- One of four posts that hang a battery and payload tray under a drone's frame.
- Distance between frame plate and tray, face to face: 57 mm.
- Each end is held by an M3 x 6 screw through a 2 mm plate.
- Load: 60 N of pull on the worst post in a hard landing.
- An instrument 45 mm square stands on the tray among the posts; the nearest post's axis is 42 mm from its edge.
- Outdoors; low mass wanted.
- 120 a year.

At 60 N strength is no issue; threads and handling set the shape. A screw reaches 4 mm into each end, so I tap 5.5 mm and drill 6.5 mm. A diameter of 6 mm leaves 1.5 mm of wall round the M3 thread.

Between the threads that diameter isn't needed. I turn the middle down to 4.5 mm, which saves about 1.2 g a post and still runs at only 60 / 15.9 = 3.8 MPa. Short cones lead into the waist.

The two full-size ends differ. The upper one is 8 mm long, just past the tip of the drilled hole. The lower one is 11 mm, so that the collet has something to hold while the waist is turned against a centre. The post is 6061 bar, tumbled and left bare.

The model, in CadQuery:

```python
"""Tray post."""

import math
import cadquery as cq

M3 = 3
M3_CORE = 2.5
DRILL_POINT = 118
BREAK = 0.3
POST_L = 57
POST_D = 6
POST_WAIST_D = 4.5
POST_HEAD = 8
POST_FOOT = 11
TAP_DEPTH, TAP_DRILL_DEPTH = 5.5, 6.5


def turned(points):
    """A turned piece about the z axis, from the (radius, z) points of its section."""
    return cq.Workplane("XZ").polyline(points).close().revolve(360, (0, 0, 0), (0, 1, 0))


def blind_hole(d, depth, core, drill_depth):
    """A tapped or reamed hole from z = 0 downward, with the drilled hole under it."""
    point = core / 2 / math.tan(math.radians(DRILL_POINT / 2))
    return turned([(0, 0), (0, -drill_depth - point), (core / 2, -drill_depth), (core / 2, -depth), (d / 2, -depth), (d / 2, 0)])


r, waist = POST_D / 2, POST_WAIST_D / 2
post = turned([(0, 0), (r - BREAK, 0), (r, BREAK), (r, POST_FOOT), (waist, POST_FOOT + 2), (waist, POST_L - POST_HEAD - 2), (r, POST_L - POST_HEAD),
               (r, POST_L - BREAK), (r - BREAK, POST_L), (0, POST_L)])

# The two blind M3 holes of a post that stands on z = 0.
tapped_hole = blind_hole(M3, TAP_DEPTH, M3_CORE, TAP_DRILL_DEPTH)
post = post.cut(tapped_hole.translate((0, 0, POST_L)))
post = post.cut(tapped_hole.rotate((0, 0, 0), (1, 0, 0), 180))

result = post
```
